Air must pass from a fixed tube into a turning journal beside a tapered roller bearing. This part stands still around the journal. Sizes in mm, measured outwards from the end face of the bearing's cup.

- Journal: 44.95, hardened and ground, ending at 12; 1,200 rpm. A 1.5 port lies at 5.8.
- Two bought O-rings, 45.69 x 2.62, seal on it; air up to 10.3 bar.
- Axle bore: 80 H7, shared with the cup, whose face spans 65 to 80.
- Bearing cone: turns with the journal; its end face, 45 to 53, lies level with the cup's.
- Bearing cage: may stand 2 proud, between 53 and 65.
- Shims press from outside; their bore is 66, and nothing larger fits through.
- Air tube: 3.2 outside, parallel to the axle, 27.4 from its axis.
- The bearing gets its oil from the outer side, past this part.

Quantity: 2,000 a year.

The rings run on a turning shaft, so the squeeze must be light. Grooves of 49.8 mm leave 2.425 mm for a 2.62 mm cord, 7.4 %, and close the rings onto the journal. They sit 3 mm either side of the port, with a 1.5 mm air groove between, so the port is fed at every angle. Only 0.85 mm of wall parts the grooves, which is the cost of the short journal.

A 4 mm flange, 79.97 mm across, centres in the cup's bore and is clamped by the shims. The bore clears the journal by 0.2 mm all round. The 64 mm barrel passes through the shims. A recess 2.5 mm deep clears the cage, and four 6 mm oilways lead to the bearing.

I turn it from S355 tube, with flange, bore and grooves in one chucking so that they run true. The tube's socket is 3.3 mm, with room for solder, and a 2.2 mm hole continues into the air groove.

The model, in OpenSCAD:

```openscad
// Seal housing.

$fn = 192;
eps = 0.01;

EDGE = 0.5;  // broken edges
BEARING_D = 80;
LAND_D = 44.95;
GROOVE_D = 49.8;
GROOVE_W = 2.8;
HOUSING_BORE = LAND_D + 0.4;
HOUSING_D = 64;
HOUSING_L = 12.5;
HOUSING_FLANGE = 4;
REGISTER_D = BEARING_D - 0.03;  // the flange centres in the axle's seat for the bearing cup
BORE_EDGE = 0.3;
// clear of the bearing's cone and cage
RELIEF_D = 66;
RELIEF = 0.5;
CAGE_ROOM_D = 52;
CAGE_ROOM = 2.5;
// feed the bearing behind the flange
OIL_WAYS = 4;
OIL_WAY_D = 6;
RING_PITCH = 6;
AIR_GROOVE_D = 55;
AIR_GROOVE_W = 1.5;
AIR_GROOVE_AT = 5.8;
SOCKET_D = 3.3;
SOCKET_L = 4;
SOCKET_PILOT = 2.2;
TUBE_BEND = 7;
CURL_R = 26.5;
SOCKET_AT = [-TUBE_BEND, CURL_R];
HOUSING_OUTSIDE = [
    [HOUSING_D / 2 - EDGE, HOUSING_L],
    [HOUSING_D / 2, HOUSING_L - EDGE],
    [HOUSING_D / 2, HOUSING_FLANGE],
    [REGISTER_D / 2 - EDGE, HOUSING_FLANGE],
    [REGISTER_D / 2, HOUSING_FLANGE - EDGE],
    [REGISTER_D / 2, 0],
];
HOUSING_INSIDE = [
    [RELIEF_D / 2, 0],
    [RELIEF_D / 2, CAGE_ROOM],
    [CAGE_ROOM_D / 2, CAGE_ROOM],
    [CAGE_ROOM_D / 2, RELIEF],
    [HOUSING_BORE / 2 + BORE_EDGE, RELIEF],
    [HOUSING_BORE / 2, RELIEF + BORE_EDGE],
    [HOUSING_BORE / 2, HOUSING_L - BORE_EDGE],
    [HOUSING_BORE / 2 + BORE_EDGE, HOUSING_L],
];

// A disc centred on height z, to be cut from the bore.
module groove(d, width, z) {
    translate([0, 0, z])
        cylinder(d = d, h = width, center = true);
}

// The room that a 118 degree drill leaves, going down; depth is that of its full diameter.
module drilling(at, d, depth) {
    point = d / 2 / tan(59);
    translate(at)
        rotate_extrude()
            polygon([[0, d], [d / 2, d], [d / 2, -depth], [0, -depth - point]]);
}

module housing() {
    difference() {
        rotate_extrude()
            polygon(concat(HOUSING_OUTSIDE, HOUSING_INSIDE));

        for (i = [0 : OIL_WAYS - 1])
            rotate([0, 0, (i + 0.5) * 360 / OIL_WAYS])
                translate([HOUSING_D / 2, 0, -eps])
                    cylinder(d = OIL_WAY_D, h = HOUSING_L + 2 * eps);

        groove(AIR_GROOVE_D, AIR_GROOVE_W, AIR_GROOVE_AT);
        for (z = [AIR_GROOVE_AT - RING_PITCH / 2, AIR_GROOVE_AT + RING_PITCH / 2])
            groove(GROOVE_D, GROOVE_W, z);

        for (drill = [[SOCKET_D, SOCKET_L], [SOCKET_PILOT, HOUSING_L - AIR_GROOVE_AT]])
            drilling([SOCKET_AT[0], SOCKET_AT[1], HOUSING_L], drill[0], drill[1]);
    }
}

housing();
```
